Design the plate that joins a small acid valve to the electric drive above it. It carries the valve and takes the reaction to the drive's torque, 1.2 N m at most. Datum: the stem's axis at the plate's underside, x along the valve's ports, mm.

- Valve: a 27 flange bears from below. A 22 neck passes up through the plate, and a nut, 27 across flats, clamps from above. Two lugs beside the neck, along x, are 4.8 wide, 4.5 high and 26.4 over their tips.
- Drive: three standoffs at (−23, −23), (−23, 23) and (23, 23). Each has a 6.35 shoulder on top and a 5 shank, 4.96 long, through the plate, with a 9 washer and a nut below.

The unit's space is 90 wide. I estimate 95 °C at most at the neck, with the liquid at 148 °C and the room at 70 °C, and the cabinet's air brings acid splashes. 3,000 a year.

PP stands acid splashes and 95 °C, and the plate never meets the liquid. It is flat and of one thickness, so it is milled from sheet and needs no mould.

The thickness is 5 mm against shanks of 4.96. Sheet sold as 5 mm can be some 0.2 mm thinner, which would leave the plate loose on the shanks, so it is faced on both sides from 6 mm sheet to between 5.0 and 5.1 mm. The standoffs' nuts tighten on metal and nip the plastic by only 0.04 to 0.14 mm, so they don't loosen as it creeps.

The diameter is 76 mm. The washers reach 32.5 + 4.5 = 37.0 mm from the axis, and inside the 0.6 mm edge chamfer the flat reaches 37.4, so they sit fully.

The 22.2 mm hole has a slot across it, 4.9 mm wide, for the lugs. At 1.2 N m each lug pushes with 1,200 / 24.3 = 49 N on 2.1 × 4.5 mm, about 5 MPa. The slot is 29.6 mm long, so its rounded corners lie beyond the lugs' tips and the lugs bear on straight sides.

A fourth standoff hole completes the square and stays empty.

The model, in build123d:

```python
"""Mounting plate. It stands on the dead end of the neck, and stays under 95 C with the liquid at 148 and the room at 70."""

from build123d import *

LUG_W = 4.8
PLATE_D, PLATE_T, PANEL_HOLE, PLATE_EDGE, ROD_HOLE, LUG_NOTCH = 76, 5, 22.2, 0.6, 5.2, 14.8
ROD_AT = 23
ROD_HOLES = [(-ROD_AT, -ROD_AT), (-ROD_AT, ROD_AT), (ROD_AT, ROD_AT), (ROD_AT, -ROD_AT)]
UP = (Align.CENTER, Align.CENTER, Align.MIN)

with BuildPart() as plate:
    Cylinder(PLATE_D / 2, PLATE_T, align=UP)
    chamfer(plate.edges().filter_by(GeomType.CIRCLE), PLATE_EDGE)
    with BuildSketch():
        Circle(PANEL_HOLE / 2)
        RectangleRounded(2 * LUG_NOTCH, LUG_W + 0.1, 1.5)  # for the body's lugs
        with Locations(*ROD_HOLES):
            Circle(ROD_HOLE / 2)
    extrude(amount=PLATE_T, mode=Mode.SUBTRACT)

result = plate.part
```
